Please draw the cap that shuts the oil drain of a vacuum pump. It comes off about once a year, with the oil cold, and the fitter wants a warning dribble before it drops into his hand.

The drain is a level steel pipe. Measured outward from the collar where your cap comes to rest: M24 x 1.5 outside thread from 3 to 11 mm; then a 19.8 mm nose that ends at 22 mm. The nose carries an O-ring, 17 x 2 mm, in a groove from 16 to 18.8 mm, on a 17 mm root. The collar is 27 mm across.

In service there is vacuum inside and the cap reaches perhaps 170 C. A common spanner must fit. 120 a year.

Hexagon bar of 30 mm brings its own spanner flats, so the cap is simply turned and bored from one end, in S235 like the pipe. It is 26 mm long.

The inside follows the pipe: 10 mm of M24 x 1.5, a 3 mm relief for the tap, then a smooth 20 mm bore to 23 mm deep. That leaves 1 mm beyond the nose, so the cap stops on the collar and not on the pipe's end. The end wall is 3 mm.

The O-ring on its 17 mm root is squeezed to 1.5 mm, or 25%. A lead-in from 21.2 to 20 mm eases it into the bore.

The warning comes from the lengths. After about 4.5 mm of unscrewing, three turns, the O-ring clears the lead-in and oil weeps. Some 6.5 mm of thread still holds then, so the fitter can close it again.

CAD program (build123d, mm):

```python
"""Drain cap."""

from build123d import *

EDGE = 1
SLIP = 0.2
CAP_D, CAP_FLATS, CAP_L = 33, 30, 26
CAP_THREAD = 24
CAP_THREAD_L = 10
RELIEF = 3
CAP_BORE = 20
CAP_DEPTH = 23
UP = (Align.CENTER, Align.CENTER, Align.MIN)


def turned(outline):
    """An outline of (radius, z), revolved."""
    with BuildPart() as part:
        with BuildSketch(Plane.XZ):
            Polygon(*outline, align=None)
        revolve(axis=Axis.Z)
    return part.part


CAP_SEAT = [(CAP_BORE / 2 + 0.6, CAP_THREAD_L + RELIEF), (CAP_BORE / 2, CAP_THREAD_L + RELIEF + 1.5), (CAP_BORE / 2, CAP_DEPTH)]

with BuildPart() as part:
    Cylinder(CAP_D / 2, CAP_L, align=UP)
    chamfer(part.edges().filter_by(GeomType.CIRCLE), EDGE)
    with BuildSketch():
        RegularPolygon(CAP_FLATS / 2, 6, major_radius=False)
    extrude(amount=CAP_L, mode=Mode.INTERSECT)
    Hole(CAP_THREAD / 2, CAP_THREAD_L)
    with Locations((0, 0, CAP_THREAD_L)):
        Cylinder(CAP_THREAD / 2 + SLIP, RELIEF, align=UP, mode=Mode.SUBTRACT)
    add(turned([(0, CAP_THREAD_L + RELIEF), *CAP_SEAT, (0, CAP_DEPTH)]), mode=Mode.SUBTRACT)

result = part.part
```
